- Fills the left half of a plush sitting cat's trunk, weights its seat, and keeps the head from sagging. A mirrored piece fills the right half.
- Datum: floor, on the cat's middle plane; x to its left, y rearward, z up.
- Trunk skin: 1 mm cloth, doubled at seams; up to 86 mm from the middle plane, from y = -63 to 121. The neck, centred on y = -7, wears a collar with a camera, whose lens is at z = 132, under the chin. It leads into a head already filled with loose fibre, whose crown is at z = 283.
- Cloth pocket, 64 x 105.5 mm outside, corners 5.5 mm: floor centred on (0, 55, 89), opening rearward and 36° up. It holds a box of about 130 g.
- Cable sleeve, 12 mm outside: from (0, -56.5, 132) through (0, -38, 129) and (0, 0, 115) to the pocket's floor at (0, 28, 125).
- Tail root, 30 mm across at z = 45, reaching in to y = 112.
- Goes in last, through a seat opening 52 mm wide, past the sewn-in pocket and sleeve.
- 10,000 a year.

This piece has to hold a pocket in place and still squash through a 52 mm opening, so it is soft foam, moulded solid. Its beds can't shift as loose filling would. But it hardly weights the seat: the lowest 45 mm of this half hold about 0.26 litres, which at 50 kg/m³ weigh 13 g. Before the seat is closed, a sewn bag of 100 g of glass beads, about 65 cm³, must go in under the two halves; the foam yields to it.

The outside follows the trunk 2.2 mm under the skin, which leaves room for two layers of cloth at the seams. At the neck it runs on into a dome of 38 mm radius, centred 170 mm up, and the head rests on that.

Three beds are cut out: the pocket's, at the pocket's own outside size; a 12 mm channel for the sleeve; and a round one for the tail's root, with 0.3 mm to spare all round. Pocket and sleeve both straddle the middle plane, so the core ends in a flat face 0.1 mm short of it. Each half then slides in beside them, and the skin holds the two together. How easily 84 mm of foam passes the seat has to be tried.

The model, in build123d:

```python
"""Trunk core left."""

import math
from bisect import bisect
from functools import cache
from itertools import accumulate
from build123d import *

CLOTH = 1.0  # short-pile polyester plush; each panel is shaped over a last instead of being cut flat
LAP = 10
SEAM_DEPTH, SEAM_WIDTH = 1.4, 3.0  # a seam draws the cloth in
CENTRE = 0.1  # the core's flat face stands this far off the middle plane
SQUASH = 3  # soles and seat flatten on the floor
NECK_X, NECK_Y, NECK_AT = 67, 52, -7  # half axes of the neck, and y of its middle
COLLAR_Z, COLLAR_RISE = 152, 0.28  # height of the collar at y = 0; it lies lower in front
TRUNK = [(-2, 0, 50, (10, 51), (19, 54), (26, 59), (31, 67), (31, 77), (20, 89), 93),
         (7, 0, 24, (15, 26), (28, 31), (39, 40), (48, 52), (54, 76), (38, 101), 109),
         (23, 0, -20, (19, -17), (34, -7), (44, 14), (56, 43), (69, 73), (50, 107), 119),
         (44, 0, -46, (28, -42), (52, -31), (57, -7), (58, 32), (75, 68), (54, 107), 121),
         (65, 0, -59, (36, -52), (67, -42), (82, -20), (69, 22), (75, 61), (54, 102), 117),
         (87, 0.04, -63, (39, -55), (70, -45), (86, -19), (77, 20), (73, 53), (50, 92), 106),
         (110, 0.1, -61, (37, -54), (67, -43), (83, -17), (77, 16), (66, 45), (43, 77), 89),
         (130, 0.2, -58, (33, -52), (60, -38), (76, -13), (71, 14), (55, 38), (31, 57), 64)]
SEAT_MIDDLE = (0, 72, -4)
NECK = [(-8, 1), (0, 1), (8, 0.99), (16, 0.93), (26, 0.7)]  # height over the collar's middle, share of the neck's size
NECK_TOP = 33
NECK_ANGLES = (-62, -35, -6, 22, 45, 66)
TAIL_Z, TAIL_ROOT_R, TAIL_ROOT_Y = 45, 15, 112  # its root reaches so far into the rump
CHEST_X = 48
DOME_R, DOME_Z = 38, 170  # the core ends in a dome inside the head, which keeps the chin off the lens
FILLED = 2.2 * CLOTH  # the core is drawn to the depth of the cloth's laps; it swells to the skin between them
LINING = 0.5  # cloth of pocket and sleeve
POCKET_AT, POCKET_TILT = (0, 58, 85), 36  # middle of the box's floor; the pocket opens backward and up
POCKET_W, POCKET_Y, POCKET_R, POCKET_REACH = 63, (-57.5, 47), 5, 70  # it leaves room for air at both ends of the box
SLEEVE_D, SLEEVE_AT, SLEEVE_FROM, SLEEVE_SAG = 11, -50, -56.5, [(-38, 129), (0, 115)]
PLAY = 0.3
POD_Z = 132
POCKET = Pos(POCKET_AT) * Rot(POCKET_TILT - 90, 0, 0)


def run_along(points):
    return [0, *accumulate((b - a).length for a, b in zip(points, points[1:]))]


def half_ring(points, count=25):
    """Points along a line from seam to seam, closer together near the seams."""
    run = run_along(points)
    if run[-1] < 1e-6:
        return [points[0]] * count
    spots = [run[-1] * (k / (count - 1) - 0.125 * math.sin(2 * math.pi * k / (count - 1))) for k in range(1, count - 1)]
    inner = [points[i] + (points[i + 1] - points[i]) * ((s - run[i]) / (run[i + 1] - run[i])) for s in spots for i in [bisect(run, s) - 1]]
    return [points[0], *inner, points[-1]]


def both_sides(half, x=0):
    return half + [Vector(2 * x - p.X, p.Y, p.Z) for p in half[-2:0:-1]]


def faired(rings, step, poles):
    """Rings at even steps on cubic splines through the given ones. poles: the axis of each end that closes to a point."""
    gaps = [sum((q - p).length for p, q in zip(a, b)) / len(a) for a, b in zip(rings, rings[1:])]
    run, cap = [0, *accumulate(gaps)], 1.5
    first, last = cap * bool(poles[0]), run[-1] - cap * bool(poles[1])
    count = round((last - first) / step) | 1
    spots, lines = [first + (last - first) * k / count for k in range(count + 1)], []
    for line in zip(*rings):
        free = Edge.make_spline(list(line), parameters=run)
        ways = [Vector(free.geom_adaptor().DN(end, 1)) for end in (0, run[-1])]
        ways = [way - Vector(axis) * way.dot(Vector(axis)) if axis else way for way, axis in zip(ways, poles)]
        curve = Edge.make_spline(list(line), ways, parameters=run, scale=False).geom_adaptor()
        lines.append([Vector(curve.Value(s)) for s in spots])
    return [list(ring) for ring in zip(*lines)]


def sunk(rings, depth):
    """The rings with each point moved inward, square to the surface, by depth(point)."""
    out = []
    for k, ring in enumerate(rings):
        before, after = rings[max(k - 1, 0)], rings[min(k + 1, len(rings) - 1)]
        inward = [((ring[(i + 1) % len(ring)] - p).normalized() + (p - ring[i - 1]).normalized()).cross(after[i] - before[i]).normalized() for i, p in enumerate(ring)]
        out.append([p + way * depth(p) for p, way in zip(ring, inward)])
    return out


def seam(distance):
    return SEAM_DEPTH * math.exp(-abs(distance) / SEAM_WIDTH)


def dent(distance, depth, width):
    return depth * math.exp(-((distance / width) ** 2))


def seated(rings):
    low = lambda z: z if z > SQUASH else max(z + SQUASH, 0) ** 2 / (4 * SQUASH)
    return [[Vector(p.X, p.Y, low(p.Z)) for p in ring] for ring in rings]


@cache
def trunk_rings():
    rows = list(TRUNK)
    for high, share in NECK:
        side = [(NECK_X * share * math.cos(math.radians(a)), NECK_AT + NECK_Y * share * math.sin(math.radians(a))) for a in NECK_ANGLES]
        rows.append((COLLAR_Z + high, COLLAR_RISE, NECK_AT - NECK_Y * share, *side, NECK_AT + NECK_Y * share))
    rings = []
    for z, rise, breast, *side, spine in rows:
        points = [Vector(x, y, z + rise * y) for x, y in [(0, spine), *side[::-1], (0, breast)]]
        line = Edge.make_spline(points, [Vector(1, 0, 0), Vector(-1, 0, 0)], parameters=run_along(points), scale=False)
        rings.append(both_sides(half_ring(line.positions([k / 150 for k in range(151)]), 29)))
    rings = [[Vector(SEAT_MIDDLE)] * len(rings[0]), *rings, [Vector(0, NECK_AT, COLLAR_Z + NECK_TOP)] * len(rings[0])]
    return seated(sunk(faired(rings, 7, [(0, 0, 1)] * 2), lambda p: (seam(p.X) + dent(abs(p.X) - CHEST_X, dent(p.Z - 85, SEAM_DEPTH, 25), 8)) * (p.Y < 0)))


def lofted(rings, inset, in_halves=True):
    """One solid through the rings; with an inset, what lies that deep under its surface."""
    rings = sunk(rings, lambda p: inset)
    for end in (0, -1):
        ring = rings[end]
        middle = sum(ring, Vector()) / len(ring)
        axis = sum(((a - middle).cross(b - middle) for a, b in zip(ring, ring[1:] + ring[:1])), Vector()).normalized()
        rings[end] = [p - axis * (p - middle).dot(axis) for p in ring]
    half = len(rings[0]) // 2
    spline = lambda points, closed=False: Edge.make_spline(points, periodic=closed, parameters=list(range(len(points) + closed)))
    wire = lambda ring: Wire([spline(ring[: half + 1]), spline(ring[half:] + ring[:1])] if in_halves else [spline(ring, True)])
    return Solid.make_loft([wire(ring) for ring in rings])


def rounded_strip(wide, ends, r, by=0):
    with BuildSketch() as outline:
        with Locations((0, sum(ends) / 2)):
            RectangleRounded(wide + 2 * by, ends[1] - ends[0] + 2 * by, r + by)
    return outline.sketch.face()


def pocket_outline(grown=0):
    return rounded_strip(POCKET_W, POCKET_Y, POCKET_R, grown)


def pocket_room(grown=0):
    return Solid.extrude(Pos(Z=-grown) * pocket_outline(grown), (0, 0, POCKET_REACH))


def sleeve_path():
    end = POCKET * Pos(0, SLEEVE_AT, -LINING)
    points = [Vector(0, SLEEVE_FROM, POD_Z), *(Vector(0, y, z) for y, z in SLEEVE_SAG), end.position]
    return Edge.make_spline(points, [Vector(0, 1, 0), Plane(end).z_dir], parameters=run_along(points), scale=False)


def sleeve_rod(d, past=0):
    path = sleeve_path()
    ends = [Edge.make_line(path @ 0 - (path % 0) * past, path @ 0), path, Edge.make_line(path @ 1, path @ 1 + (path % 1) * past)] if past else [path]
    return Solid.sweep(Face(Wire.make_circle(d / 2, Plane(ends[0] @ 0, (0, 0, 1), path % 0))), Wire(ends))


@cache
def core_body():
    trunk = lofted(trunk_rings()[:-2], FILLED)
    with BuildPart() as foam:
        add(trunk)
        with Locations((0, NECK_AT, DOME_Z)):
            Sphere(DOME_R, rotation=(0, 0, 90))
    return foam.part


def tail_bed():
    return Solid.make_cylinder(TAIL_ROOT_R + PLAY, 2 * LAP, Plane((0, TAIL_ROOT_Y, TAIL_Z), z_dir=(0, 1, 0)))


def core_beds():
    return [POCKET * pocket_room(LINING), sleeve_rod(SLEEVE_D + 2 * LINING, 4), tail_bed()]


@cache
def make_trunk_core_left():
    """The halves go in one after the other through the open seat, on each side of pocket and sleeve. The skin holds them together."""
    trunk, beds = core_body(), core_beds()
    with BuildPart() as foam:
        add(trunk)
        for bed in beds:
            add(bed, mode=Mode.SUBTRACT)
        split(bisect_by=Plane.YZ.offset(CENTRE))
    return foam.part


result = make_trunk_core_left()
```
